Design the top plate of a small desk robot's stand. Datum: the turning axis; x across, y to the rear.

- Above: a turntable on a 45 mm thrust washer round the datum. Its 5 mm pivot sleeve reaches 5.4 mm below the plate's top.
- Below: two legs, 5.6 mm thick, cross at 90° at (0, 23), on the diagonals. Their M3 nuts lie under (±34.6, -11.6) and (±36.8, 59.8).
- A servo hangs from the underside, shaft up at (0, 53.4). Its case is 19.6 wide and runs from 10.2 in front of the shaft to 30.2 behind. Its flange holes are at x ±5, y 39.1 and 87.7.
- A circuit board, x -29 to 42, y 61 to 117.5, stands on M3 spacers at (28.5, 65.5), (27.5, 113), (-24.5, 80.5) and (-24.5, 113).

The arm puts 5 N and a tipping moment of 0.5 N m on the washer. Indoor use; 400 a year.

Everything here is a hole pattern in one plane, so I laser-cut the deck from 5.6 mm cast acrylic. No tool has to be paid for by 400 pieces.

The tipping moment is taken between the washer's rim and the pivot: 0.5 / 0.0225 - 5 = 17 N of pull in the pivot screw. The front edge therefore lies at y -22.5, just under the washer's rim. The plate is 84 mm wide, which brings its edge level with the board's at x 42, and it ends at y 127.5, 10 mm behind the board. The corners are rounded to 10 mm.

The pivot hole is 5.2 mm, a running fit on the sleeve. The leg and board holes only clamp, so they are 4 mm and forgive small errors between plate, legs and board. The servo's window is 20 x 40.8 mm. Its flange screws lie in 3.2 mm notches that open into the window.

CAD program (CadQuery, mm):

```python
"""Robot deck."""

import math
import cadquery as cq

PINK = 5.6  # cast acrylic, 0.22 inch
HOLE = 3.2  # M3: width of the servo's notches, which are cut in one outline with its window
CUT_HOLE = 4  # M3 that only clamps: the narrowest closed hole that the laser cuts in this sheet
SLEEVE_D = 5
JOURNAL = SLEEVE_D + 0.2
SERVO_LONG, SERVO_WIDE, SERVO_END = 40.4, 19.6, 10.2
SERVO_MID = SERVO_END - SERVO_LONG / 2
SERVO_HOLES = (10, 48.6)
SERVO_WINDOW = (SERVO_WIDE + 0.4, SERVO_LONG + 0.4)
LEG_CROSS = 23  # behind the base axis
LEG_SCREWS = (49, -52)
LEG_ANGLES = (-45, -135)
DECK_SCREWS = [(s * math.cos(math.radians(a)), LEG_CROSS + s * math.sin(math.radians(a))) for a in LEG_ANGLES for s in LEG_SCREWS]
DECK_WIDE, DECK_FRONT, DECK_REAR, DECK_CORNER = 84, -22.5, 127.5, 10
BASE_MODULE, BASE_TEETH, DRIVE_TEETH = 1.75, 32, 29
DRIVE_Y = BASE_MODULE * (BASE_TEETH + DRIVE_TEETH) / 2
BOARD_HOLES = [(28.5, 65.5), (27.5, 113), (-24.5, 80.5), (-24.5, 113)]


def servo_seat():
    """Window of a standard-size servo about its shaft; the flange screws lie in notches that open into it."""
    notches = (
        cq.Workplane("XY", origin=(0, SERVO_MID, 0))
        .rarray(SERVO_HOLES[0], 1, 2, 1)
        .slot2D(SERVO_HOLES[1] + HOLE, HOLE, 90)
        .extrude(PINK)
    )
    return (
        cq.Workplane("XY", origin=(0, SERVO_MID, 0))
        .rect(*SERVO_WINDOW)
        .extrude(PINK)
        .edges("|Z")
        .fillet(0.5)
        .union(notches)
    )


result = (
    cq.Workplane("XY")
    .moveTo(0, (DECK_FRONT + DECK_REAR) / 2)
    .rect(DECK_WIDE, DECK_REAR - DECK_FRONT)
    .extrude(PINK)
    .edges("|Z")
    .fillet(DECK_CORNER)
    .pushPoints([(0, 0)])
    .circle(JOURNAL / 2)
    .cutBlind(PINK)
    .pushPoints(DECK_SCREWS + BOARD_HOLES)
    .circle(CUT_HOLE / 2)
    .cutBlind(PINK)
    .cut(servo_seat().rotate((0, 0, 0), (0, 0, 1), 180).translate((0, DRIVE_Y, 0)))
)
```
